Two upright bulkheads in a pallet shuttle face each other 902 mm apart, and overhung lifting cranks try to tip them; this part joins their upper ends at one side and sees up to 3.5 kN, pulling when a pallet is lifted and pushing when the shuttle stands on its aisle wheels. It is held through a 6.6 mm hole in each 12 mm bulkhead, 113.5 mm above the rails and 238 mm from the shuttle's centreline, by M6 x 20 screws; its top, level with the bulkheads at 119.5, supports a deck sheet whose edge lies 254 mm from the centreline, and a 1 mm drip tray hangs on its outer side by M5 x 8 screws at 0, ±240 and ±380 mm from mid-length. Gearmotors reach 105 mm high beneath it, and 600 bars are needed a year.

The push decides the section, since a long bar buckles before it yields. A 20 x 12 bar of S355, 902 long, has its weak axis at 2,880 mm⁴. With hinged ends it buckles at π² × 206,000 × 2,880 / 902² = 7.2 kN, twice the load. The 12 mm stands upright, which leaves 2.5 mm over the gearmotors, and the 20 mm lies flat under the deck.

It is flat stock, sawn, milled square at both ends, drilled and zinc-plated. The bulkheads are already dowelled to the side walls when the bar drops in between them, so it must fit their distance: its length is 902 −0.05/−0.2, zinc included, and the screws draw the bulkheads onto its ends.

Each end has a blind M6 thread 13 deep; the screw uses 8 of it after passing the bulkhead. Five M5 threads, 9 deep, in the outer side take the drip tray.

The model, in FreeCAD:

```python
"""Tie bar. It keeps the bulkheads from leaning under the overhung cranks, and carries the deck's edge.

The origin is the bar's middle, 113.5 above the rails and 238 from the shuttle's centreline; x runs along the bar, y points out of the shuttle and z up.
"""

import FreeCAD as App
import Part
from FreeCAD import Vector

REAR = -1
FRONT = 1
X = Vector(1, 0, 0)
Y = Vector(0, 1, 0)
PITCH = {3: 0.5, 4: 0.7, 5: 0.8, 6: 1, 8: 1.25, 12: 1.5, 16: 1.5}
TAP_DRILL = {3: 2.5, 4: 3.3, 5: 4.2, 6: 5, 8: 6.8, 12: 10.5, 16: 14.5}
FOOT_THREAD = 13
BULKHEAD_X = 451
TIE_W = 20
TIE_H = 12
TRAY_SCREWS = (-380, -240, 0, 240, 380)
TRAY_THREAD = 9


def tapped(mouth, inward, d, depth):
    """Blind threads, drilled three pitches deeper."""
    thread = Part.makeCylinder(d / 2, depth, mouth, inward)
    drill = Part.makeCylinder(TAP_DRILL[d] / 2, 3 * PITCH[d], mouth + inward * depth, inward)
    return thread.fuse(drill)


part = Part.makeBox(2 * BULKHEAD_X, TIE_W, TIE_H, Vector(-BULKHEAD_X, -TIE_W / 2, -TIE_H / 2))
for end in (REAR, FRONT):
    part = part.cut(tapped(X * (end * BULKHEAD_X), X * -end, 6, FOOT_THREAD))
# the threads in the bar's outer side
for x in TRAY_SCREWS:
    part = part.cut(tapped(Vector(x, TIE_W / 2, 0), Y * -1, 5, TRAY_THREAD))

result = part
Part.show(result)
```
